This part sets a prosthetic socket on the knee and lets the fitter tilt it. Datum: the joint's base on the knee, z up.

Below is a standard pyramid on a dome. The dome has a 25 mm radius centred at z -16.5. The pyramid is 16.5 mm across and ends at z 18.5, with four faces undercut by 14 degrees. The fitter needs 7 degrees of tilt each way, and uses M8 x 16 set screws that meet the faces at z 13.5.

Above is an aluminium anchor whose M36 x 1.5 thread starts at z 22 and whose pinch ring locks whatever is screwed in. The socket's floor lies at z 37.5.

The knee's cover leaves a radius of 28 mm at z 3 and 31 mm at z 10. The load reaches 131 N m at each step. The screws are reset many times over the years. Sweat is present, mass matters, and we build 300 a year.

An aluminium thread could seize in the aluminium anchor, and steel would weigh 1.75 times as much. I take titanium grade 5, which also stands sweat.

The lower rim is a spherical seat, 32.6 mm across, matching the dome. The M8 threads slope 14 degrees, square to the pyramid's faces, so tightening draws the seat down on the dome.

The room inside is square, 25.6 mm across with 6 mm corners, and not round. It clears the tilted pyramid while leaving metal where the screws pass: about 11 mm of wall, of which each screw still fills 7 mm at full tilt. That needs a barrel 48 mm wide, which stays inside the cover's limit.

At z 22 a shoulder stops on the anchor. Above it come a relief groove and the M36 x 1.5 thread, ending at z 37, just under the socket's floor. The body is turned; the square room is milled.

The part in FreeCAD (millimetres):

```python
"""Receiver."""

import math
import FreeCAD as App
import Part
from FreeCAD import Vector

DOME_R = 25
DOME_CENTRE = -16.5
PYRAMID_AF, PYRAMID_D, PYRAMID_TOP, PYRAMID_LAND, UNDERCUT = 16.5, 19.6, 18.5, 2, 14
SET_SCREW_D, SET_SCREW_L, SET_SCREW_Z = 8, 16, 13.5
RECEIVER_BORE = 25
SEAT_D = 32.6
TILT_ROOM, TILT_ROOM_CORNER, TILT_ROOM_TOP = 25.6, 6, 20.5  # square, so that each screw keeps 7 of thread at full tilt
SOCKET_THREAD = 36
RECEIVER_SHOULDER, RECEIVER_TOP = 22, 37


def sin(angle):
    return math.sin(math.radians(angle))


def cos(angle):
    return math.cos(math.radians(angle))


def dome_z(diameter):
    return DOME_CENTRE + math.sqrt(DOME_R**2 - diameter**2 / 4)


NECK_Z = dome_z(PYRAMID_D)
NECK_HALF = PYRAMID_AF / 2 - (PYRAMID_TOP - PYRAMID_LAND - NECK_Z) * sin(UNDERCUT) / cos(UNDERCUT)
SET_SCREW_TIP = (NECK_HALF + (SET_SCREW_Z - NECK_Z) * sin(UNDERCUT) / cos(UNDERCUT), SET_SCREW_Z)


def outline(points):
    """A face through points; a third number is the radius of the arc that ends there, positive anticlockwise."""
    edges = []
    for a, b in zip(points, [*points[1:], points[0]]):
        start, end = Vector(a[0], 0, a[1]), Vector(b[0], 0, b[1])
        if len(b) > 2:
            chord = end - start
            sagitta = abs(b[2]) - math.sqrt(b[2]**2 - chord.Length**2 / 4)
            bulge = Vector(chord.z, 0, -chord.x) * (math.copysign(sagitta, b[2]) / chord.Length)
            edges.append(Part.Arc(start, (start + end) * 0.5 + bulge, end).toShape())
        else:
            edges.append(Part.LineSegment(start, end).toShape())
    return Part.Face(Part.Wire(edges))


SEAT_PROFILE = [(RECEIVER_BORE / 2, dome_z(RECEIVER_BORE)), (SEAT_D / 2, dome_z(SEAT_D), -DOME_R)]


def receiver_room():
    """Room for the pyramid to tilt in, and the four threads."""
    room = Part.makeBox(TILT_ROOM, TILT_ROOM, TILT_ROOM_TOP, Vector(-TILT_ROOM / 2, -TILT_ROOM / 2, 0))
    room = room.makeFillet(TILT_ROOM_CORNER, [e for e in room.Edges if e.BoundBox.ZLength > TILT_ROOM_TOP / 2])
    thread = Part.makeCylinder(
        SET_SCREW_D / 2,
        2 * SET_SCREW_L,
        Vector(SET_SCREW_TIP[0], 0, SET_SCREW_TIP[1]),
        Vector(cos(UNDERCUT), 0, -sin(UNDERCUT)),
    )
    # Front, medial, back and lateral
    threads = [thread.rotated(Vector(0, 0, 0), Vector(0, 0, 1), 90 * k) for k in range(4)]
    return room.multiFuse(threads).removeSplitter()


RECEIVER_BARREL = [(SEAT_D / 2, dome_z(SEAT_D)), (21.5, 3.4), (24, 11, 13), (20, RECEIVER_SHOULDER, 17.2)]
RECEIVER_NECK = [(17, RECEIVER_SHOULDER), (17, RECEIVER_SHOULDER + 3), (SOCKET_THREAD / 2, RECEIVER_SHOULDER + 3), (SOCKET_THREAD / 2, RECEIVER_TOP - 1), (17, RECEIVER_TOP)]

profile = outline([*SEAT_PROFILE, *RECEIVER_BARREL[1:], *RECEIVER_NECK, (RECEIVER_BORE / 2, RECEIVER_TOP)])
receiver = profile.revolve(Vector(0, 0, 0), Vector(0, 0, 1), 360)
receiver = receiver.cut(receiver_room())

result = receiver
Part.show(result)
```
